- Covers the screws round a robot arm's seam and gives a closed rubber ring a smooth bed.
- Neck: 86 mm across and 7.7 wide, measured from its shoulder. The parts on both sides are wider, and are already joined when this goes on.
- Ten pockets cross the neck, each 10.7 mm wide at its surface, with screw heads reaching to 0.05 mm below its surface.
- The shoulders stand 1.7 mm above the neck and must still hold the rubber ring sideways.
- Rubber ring: 87.9 mm bore when free.
- At some seams the next part turns, 0.3 mm beyond the neck's edge, at up to 30 rpm.
- Dust, splashes; 9,000 a year.

Rubber stretched straight over the neck would sink into the pockets, so something stiffer has to bridge them. It can't be slipped on from an end, which means a split band: 358° of a ring, with a gap of about 1.5 mm.

I make it 1.2 mm thick. That spans the 10.7 mm pockets, and still leaves 0.5 mm of shoulder to keep the rubber in place. Even bent out flat the band strains only 0.6/43.6 = 1.4 %, so it opens over the neck and springs back.

Its bore matches the neck at 86 mm, and its outside is 88.4, half a millimetre more than the free rubber ring, which therefore grips. The width of 7.2 mm leaves 0.25 mm at each edge, clear of the corner at the shoulder and of the part that turns.

Acetal is springy and slides well. The mould parts at mid-width, with 0.04 mm of draft each way.

The part in CadQuery (millimetres):

```python
"""Large slide ring."""

import cadquery as cq

SLIDE_WALL = 1.2
SLIDE_PLAY = 0.25  # on each side of the slide ring; it clears the radius at the root of a turned neck
NECK_STEP = 2


def make_slide_ring(r, band):
    """A split band that lies over the screw heads"""
    neck = band - 0.3
    inner, outer, high, draft = r - NECK_STEP, r - NECK_STEP + SLIDE_WALL, neck - 2 * SLIDE_PLAY, 0.04
    return (
        cq.Workplane("XZ")
        .polyline([(inner + draft, 0), (outer - draft, 0), (outer, high / 2), (outer - draft, high), (inner + draft, high), (inner, high / 2)])
        .close()
        .revolve(358, (0, 0, 0), (0, 1, 0))
    )


result = make_slide_ring(r=45, band=8)
```
